At each end of a linear guide's slide, the 4 mm balls leave the loaded track and must turn back into a return bore. This part leads them round.

Datum: the middle of the turn on the slide's end face, x toward the raceway, y along the turn's axis, z outward. The loaded row is at x 4.25, and the 4.5 mm return bore at x -4.25. The raceway's face is at x 4.75, with a groove of radius 2.08 about the row and, in its bottom, a relief 1.5 wide that reaches x 7.45. M3 threads lie at x -4.8, y ±5.5. A half-round inner guide, radius 2 and up to 14.2 long, sits on the end face; its 2.1 mm pegs at y ±5.3 rise to z 4.5. A 0.8 mm wire comes along the raceway at x 6.75, bends at radius 1.6 and runs back in -x at z 8.1. A flat wiper covers the outside. The channel floor is at y 10 from the datum.

Greased, 2,000 a year.

Curved ball passages at 2,000 a year call for moulding, and acetal slides well on greased steel. Without its tongue the cap is 11.75 x 17 x 8.5 mm, parted at its outer face, with 1° of draft.

The passage is a half turn of 4.5 mm bore at radius 4.25, so balls have 0.5 mm of play and 2 mm of wall remains outside them at the top of the turn, or 1.2 mm under the wire. At the back the wall thins to 1.35 mm at the slide's face. A tongue reaches into the raceway's groove and lifts each ball out. It is 3.5 mm wide, which keeps it 0.25 mm inside the ball's outline and off the steel. Its tip, where it meets the balls, is only 0.25 mm thick.

The guide has a seat of radius 2.1, 14.3 long, and its pegs press into 2 mm holes. Two round cores over these holes and a slot at the back thin the thick places, which would otherwise sink. A bed 0.9 wide and 0.8 deep takes the wire flush, so that the wiper lies flat.

CAD program (build123d, mm):

```python
"""Return cap. On the slide's end at z = 0, about the middle of the turn; x points to the raceway."""

from build123d import *

SIDES = (-1, 1)
LOW = (Align.CENTER, Align.CENTER, Align.MIN)
CLEAR = {3: 3.4, 4: 4.5, 5: 5.5, 6: 6.6}  # ISO 273 clearance holes
DRAFT, MOULD_R = 1, 0.6  # of the mouldings: degrees, and the radius in their inside corners
BALL_D = 4
GUIDE_GAP = 1  # between slide and raceway
TURN_R, RETURN_D = 4.25, 4.5
CAP_T, CAP_H, CAP_IN, CAP_OUT = 8.5, 17, 8, TURN_R - GUIDE_GAP / 2  # from the middle of the turn
CAP_SCREW_Y = -4.8
CAP_SCREW_Z = 5.5
PIN_Z = 5.3
PIN_HOLE = 2
CAP_CORE_D, CAP_CORE_DEEP = 3, 3.5
CAP_BACK_CORE_X, CAP_BACK_CORE_W, CAP_BACK_CORE_L, CAP_BACK_CORE_DEEP = -5.8, 1.8, 5, 2.6
SCOOP_FROM, SCOOP_PLAY = 3.2, 0.25  # lifts the balls out of the raceway
GUIDE_R = TURN_R - RETURN_D / 2
GUIDE_SEAT_L = 14.3
GUIDE_PLAY = 0.1
WIRE_D = 0.8
WIRE_Y = 2.5
WIRE_R = 1.6
WIRE_LEG = 7


def cap_top_cores():
    """What is hollowed out of the return cap's outer face: three cores, and the bed of the retainer's leg."""
    corner = TURN_R + WIRE_Y - WIRE_R
    with BuildPart() as cores:
        with BuildSketch(Plane.XY.offset(CAP_T)):
            with Locations(*[(0, s * PIN_Z) for s in SIDES]):
                Circle(CAP_CORE_D / 2)
        extrude(amount=-CAP_CORE_DEEP, taper=DRAFT)
        fillet(cores.edges(Select.LAST).group_by(Axis.Z)[0], MOULD_R)
        with BuildSketch(Plane.XY.offset(CAP_T)):
            with Locations((CAP_BACK_CORE_X, 0)):
                SlotOverall(CAP_BACK_CORE_L, CAP_BACK_CORE_W, rotation=90)
        extrude(amount=-CAP_BACK_CORE_DEEP, taper=DRAFT)
        fillet(cores.edges(Select.LAST).group_by(Axis.Z)[0], MOULD_R)
        with Locations((corner, 0, CAP_T)):
            Box(WIRE_LEG - WIRE_R + 0.5, WIRE_D + 0.1, WIRE_D, align=(Align.MAX, Align.CENTER, Align.MAX))
        with BuildSketch(Plane.XZ):
            with Locations((corner, CAP_T - WIRE_D / 2 - WIRE_R)):
                Rectangle(WIRE_R, WIRE_R + WIRE_D / 2, align=Align.MIN)
                Circle(WIRE_R - WIRE_D / 2, mode=Mode.SUBTRACT)
        extrude(amount=BALL_D / 2, both=True)
    return cores.part


scoop = BALL_D - 2 * SCOOP_PLAY
with BuildPart() as cap:
    with BuildSketch(Plane.XY.offset(CAP_T)):
        with Locations(((CAP_OUT - CAP_IN) / 2, 0)):
            RectangleRounded(CAP_OUT + CAP_IN, CAP_H, 1.5)
    extrude(amount=-CAP_T, taper=DRAFT)
    with BuildSketch(Plane.XY.offset(CAP_T)):  # the scoop
        with Locations((TURN_R - 0.5, 0)):
            SlotCenterToCenter(1, scoop)
    extrude(amount=SCOOP_FROM - CAP_T, taper=DRAFT)
    with BuildSketch():  # the turn
        SlotCenterToCenter(2 * TURN_R, RETURN_D)
        split(bisect_by=Plane.YZ)
    revolve(axis=Axis.Y, mode=Mode.SUBTRACT)
    Cylinder(GUIDE_R + GUIDE_PLAY, GUIDE_SEAT_L, rotation=(90, 0, 0), mode=Mode.SUBTRACT)  # seat of the guide
    with Locations(*[(0, s * PIN_Z) for s in SIDES]):  # and holes of its pegs
        Cylinder(PIN_HOLE / 2, CAP_T, align=LOW, mode=Mode.SUBTRACT)
    with BuildSketch(Plane.XY.offset(CAP_T)):  # screw holes
        with Locations(*[(CAP_SCREW_Y, s * CAP_SCREW_Z) for s in SIDES]):
            Circle(CLEAR[3] / 2)
    extrude(amount=-CAP_T, taper=-DRAFT, mode=Mode.SUBTRACT)
    add(cap_top_cores(), mode=Mode.SUBTRACT)

result = cap.part
```
